A toy robot's hand is decoration that children will pull. It is built from two halves that meet at a plane seam, and the arm's cuff then closes round its wrist. This is the front half of the right hand.

Datum: middle of the wrist, at the cuff's underside, on the seam.

- Cuff: opening 9.1 wide and 7.3 deep, centred on the seam, in a floor 1.5 thick; hollow above, an oval of about 20.5 wide and 20 deep.
- Rear half: a screw of 2.3 x 8 comes from behind, 0.2 outward and 11.2 down; its tube accepts a 5 mm boss that reaches 1 mm past the seam. A socket 1.6 wide and 2 deep lies 4.8 inward and 23.7 down.
- Looks: with the rear half, a thumb and three fingers, gold, tips blunt (radius at least 1).
- Pull: 90 N on the whole hand.
- 100,000 a year.

The cuff closes round the wrist after the hand is built, so a flange can hold it without any screw there. The half wrist is 9 wide and 3.6 deep. Above the cuff's floor it spreads to 13 wide and 5.6 deep, 1.5 thick.

The wrist is cored 6.2 by 2.2, to keep its walls at 1.4. That leaves 18.8 mm², and this half's 45 N gives 2.4 MPa, so ABS is ample. It also takes gold spray.

The palm is a 1.5 mm shell with a 5 mm boss for the screw. This half carries the thumb, the front finger and half of the middle finger, which the seam divides. The middle finger is far from the screw, so a 1.5 mm tapered pin there keeps its two halves in line. The fingertips have a radius of 1.8 and the thumb 1.5.

The front finger and the half finger lie one behind the other in the direction in which the mould opens, so neither mould half reaches the gap between them. A slide must form it, drawn out along the fingers, which taper that way.

The model, in CadQuery:

```python
"""Hand front right, in the robot's axes: the brief's datum lies at (-64.3, 0, 88.7), outward is -x, the front is -y and up is +z.
The numbers below are the left hand's, which the last line mirrors."""

import math
import cadquery as cq

WALL = 1.5
DRAFT, SKIN_DRAFT = 0.6, 1
RIM_PIN_D = 1.5
RIM_PIN_L = 1.8
FINGER_PIN = (59.5, 65)
PILOT_D = 1.92
BOSS_D = 5
SPIGOT = 1
HAND_SCREW = (64.5, 77.5)
WRIST, WRIST_DEPTH = (59.8, 68.8), 3.6
WRIST_FLANGE = (WRIST[0] - 2, WRIST[1] + 2, 88.7 + WALL + 0.15)  # its ends and its underside
HAND_ROWS = [(64.4, 60.5, 67, 6.5, 2.6), (65.4, 58.3, 69, 8.8, 2.6), (68, 57, 71.2, 10.3, 2.6), (71.5, 54.5, 73.2, 11.2, 2.5), (74.5, 51.6, 74.2, 11.5, 2.5), (78, 50.8, 74.4, 11.4, 2.5), (82, 52.4, 73.8, 10.6, 2.4), (85.5, 54.8, 72.8, 9.2, 2.3), (88.4, 56.8, 72, 7.8, 2.2)]
HAND_PAD = [(67.2, 85, 2), (66, 76, 20), (67, 67.4, 2), (79, 67.4), (79, 85)]
WRIST_BAND, FINGER_Y = (86, 88.3), 6
FINGER = dict(root=(63.6, 67.8), slope=34, length=9.2, root_r=3.2, tip_r=1.8)
THUMB = dict(root=(56, 79.2), slope=48, length=10.8, root_r=3.8, tip_r=1.5)


def tan(degrees):
    return math.tan(math.radians(degrees))


def polar(radius, degrees, centre=(0, 0)):
    return centre[0] + radius * math.cos(math.radians(degrees)), centre[1] + radius * math.sin(math.radians(degrees))


def spot(across, up, depth):
    return cq.Vector(across, -depth, up)


def rect(a0, a1, z0, z1):
    return [(a0, z0), (a1, z0), (a1, z1), (a0, z1)]


def grown(points, by):
    """The outline moved outward."""
    area = sum(p[0] * q[1] - q[0] * p[1] for p, q in zip(points, points[1:] + points[:1]))
    out = []
    for before, p, after in zip(points[-1:] + points, points, points[1:] + points[:1]):
        a, b = (cq.Vector(v[1] - u[1], u[0] - v[0], 0).normalized() for u, v in ((before, p), (p, after)))
        shift = (a + b) * (math.copysign(1, area) * by / (1 + a.dot(b)))
        out.append((p[0] + shift.x, p[1] + shift.y, *p[2:]))
    return out


def outline(points, depth):
    """A polygon whose third numbers round its corners."""
    corners = [spot(*p[:2], depth) for p in points]
    turns = []
    for before, at, after, p in zip(corners[-1:] + corners, corners, corners[1:] + corners[:1], points):
        if len(p) < 3:
            turns.append((at,))
            continue
        a, b = (before - at).normalized(), (after - at).normalized()
        angle = a.getAngle(b) / 2
        reach = min(p[2] / math.tan(angle), 0.48 * (before - at).Length, 0.48 * (after - at).Length)
        sag = reach * (1 - math.sin(angle)) / math.cos(angle)
        turns.append((at + a * reach, at + (a + b).normalized() * sag, at + b * reach))
    edges = []
    for t, u in zip(turns, turns[1:] + turns[:1]):
        if len(t) > 1:
            edges.append(cq.Edge.makeThreePointArc(*t))
        edges.append(cq.Edge.makeLine(t[-1], u[0]))
    return cq.Wire.assembleEdges(edges)


def slab(points, start, end):
    """A pad or rib: the outline at depth start, narrowing by the draft toward depth end."""
    return cq.Solid.makeLoft([outline(points, start), outline(grown(points, -abs(end - start) * tan(DRAFT)), end)], True)


def peg(at, diameter, start, end, draft=DRAFT):
    """A boss, pin or hole: that diameter at depth start, narrowing by the draft toward depth end."""
    length = abs(end - start)
    way = cq.Vector(0, -1 if end > start else 1, 0)
    return cq.Solid.makeCone(diameter / 2, diameter / 2 - length * tan(draft), length, spot(*at, start), way)


def row_curve(rows, count=300):
    """Rows at even steps, on curves that pass through the given ones and never overshoot them."""
    steps = [math.hypot(b[0] - a[0], max(abs(v - u) for u, v in zip(a[1:4], b[1:4]))) for a, b in zip(rows, rows[1:])]
    rates = [[(v - u) / h for u, v in zip(a, b)] for a, b, h in zip(rows, rows[1:], steps)]
    slopes = [rates[0], *([2 * p * q / (p + q) if p * q > 0 else 0 for p, q in zip(a, b)] for a, b in zip(rates, rates[1:])), rates[-1]]
    out = []
    for i in range(count + 1):
        s, k = i * sum(steps) / count, 0
        while k < len(steps) - 1 and s > steps[k]:
            s, k = s - steps[k], k + 1
        t, h = s / steps[k], steps[k]
        out.append([(1 + 2 * t) * (1 - t) ** 2 * a + t * (1 - t) ** 2 * h * p + t * t * (3 - 2 * t) * b + t * t * (t - 1) * h * q for a, b, p, q in zip(rows[k], rows[k + 1], slopes[k], slopes[k + 1])])
    return out


def skin(rows, grow=0):
    """Half of a sculpted body, lofted through rows (up, from, to, depth, fullness); grow moves its surface outward, or inward if negative."""
    fine = row_curve(rows)
    low, high = rows[0][0], rows[-1][0]
    middle, rise = (low + high) / 2, (high - low) / 2
    curves = []
    for row in fine[::15]:
        level = (row[0] - middle) / rise
        up = row[0] + level * grow * (0.9 if grow > 0 else 1)
        near = [(r, math.sqrt(max(grow ** 2 - (r[0] - up) ** 2, 0))) for r in fine if abs(r[0] - up) <= abs(grow)] or [(row, abs(grow))]

        def edge(k, way):
            if grow > 0:
                return way * max(way * r[k] + t for r, t in near)
            return way * min(way * r[k] - t for r, t in near)

        a0, a1, depth = edge(1, -1), edge(2, 1), edge(3, 1)
        lean = depth * tan(SKIN_DRAFT)
        n = row[4]
        points = []
        for k in range(17):
            c, s = polar(1, 180 * k / 16)
            r = (abs(c) ** n + abs(s) ** n) ** (-1 / n)
            points.append(spot((a0 + a1) / 2 + ((a1 - a0) / 2 - lean * r * s) * r * c, up - level * lean * r * s * 0.6, depth * r * s if 0 < k < 16 else 0))
        ways = [spot(-lean, -way * level * lean * 0.6, way * depth) * (math.pi / 16) for way in (1, -1)]
        curves.append(cq.Wire.assembleEdges([cq.Edge.makeSpline(points, tangents=ways, parameters=list(range(17)), scale=False)]))
    surface = next(f for f in cq.Solid.makeLoft(curves).Faces() if f.geomType() != "PLANE")
    ends = [e for e in surface.Edges() if e.Center().y < -0.01]
    rails = [e for e in surface.Edges() if e.Center().y >= -0.01]
    chords = [cq.Edge.makeLine(e.startPoint(), e.endPoint()) for e in ends]
    flats = [rails + chords, *([e, c] for e, c in zip(ends, chords))]
    faces = [cq.Face.makeFromWires(cq.Wire.assembleEdges(edges)) for edges in flats]
    return cq.Solid.makeSolid(cq.Shell.makeShell([surface, *faces])).fix()


def raised(rows, points, height, bevel=0):
    """A plate that follows the skin, with a chamfer round its outer face."""
    plate = skin(rows, height).intersect(slab(points, -1, 45))
    if not bevel:
        return plate
    top = max(plate.Faces(), key=lambda f: f.Area())
    return plate.Solids()[0].chamfer(bevel, None, [e for e in top.Edges() if e.Center().y < -0.01])


def digit(y, root, slope, length, root_r, tip_r):
    """A tapered finger with a round tip, pointing inward and down."""
    c, s = polar(1, slope)
    lean = math.degrees(math.asin((root_r - tip_r) / length))
    return (
        cq.Workplane(cq.Plane((root[0], y, root[1]), xDir=(s, 0, -c), normal=(0, 1, 0)))
        .lineTo(root_r, 0)
        .lineTo(*polar(tip_r, lean, (0, length)))
        .threePointArc(polar(tip_r, 50, (0, length)), (0, length + tip_r))
        .close()
        .revolve(360, (0, 0, 0), (0, 1, 0))
    )


def hand_outside():
    front = cq.Workplane("XY").box(40, 10, 40).translate((60, -5, 70))
    return (
        cq.Workplane(obj=skin(HAND_ROWS))
        .union(raised(HAND_ROWS, HAND_PAD, 0.6, 0.45))
        .union(raised(HAND_ROWS, rect(50, 80, *WRIST_BAND), 0.35))
        .union(digit(-FINGER_Y, **FINGER))
        .union(digit(0, **FINGER).intersect(front))
        .union(digit(-FINGER_Y, **THUMB))
    )


def wrist_bore():
    a0, a1 = WRIST[0] + 1.4, WRIST[1] - 1.4
    return cq.Workplane("XY", origin=(a0, 1.4 - WRIST_DEPTH, 85)).box(a1 - a0, WRIST_DEPTH - 0.4, 15, centered=False)


def hand_shell(inside):
    # With the rectangular wrist, whose flange lies inside the cuff
    a, b, sill = WRIST_FLANGE
    return (
        hand_outside()
        .union(slab(rect(*WRIST, HAND_ROWS[-1][0] - 1, sill + 1), 0, WRIST_DEPTH))
        .union(slab([(a, sill), (b, sill), (b, sill + 0.6), (b - 0.9, sill + 1.5), (a + 0.9, sill + 1.5), (a, sill + 0.6)], 0, WRIST_DEPTH + 2))
        .cut(cq.Workplane(obj=skin(HAND_ROWS, -WALL)).cut(inside))
        .cut(wrist_bore())
        .union(peg(FINGER_PIN, RIM_PIN_D, 0, -RIM_PIN_L, 4))
    )


def make_hand_front_left():
    return (
        hand_shell(peg(HAND_SCREW, BOSS_D, -SPIGOT, 45, -DRAFT))
        .union(peg(HAND_SCREW, BOSS_D, -SPIGOT, 0, -DRAFT))
        # The hole that the screw cuts its thread in, with a lead-in
        .cut(peg(HAND_SCREW, PILOT_D, -SPIGOT - 1, -SPIGOT + 10.5, 0.5))
        .cut(peg(HAND_SCREW, PILOT_D + 0.7, -SPIGOT - 0.1, -SPIGOT + 0.4, 45))
    )


result = make_hand_front_left().mirror("YZ")
```
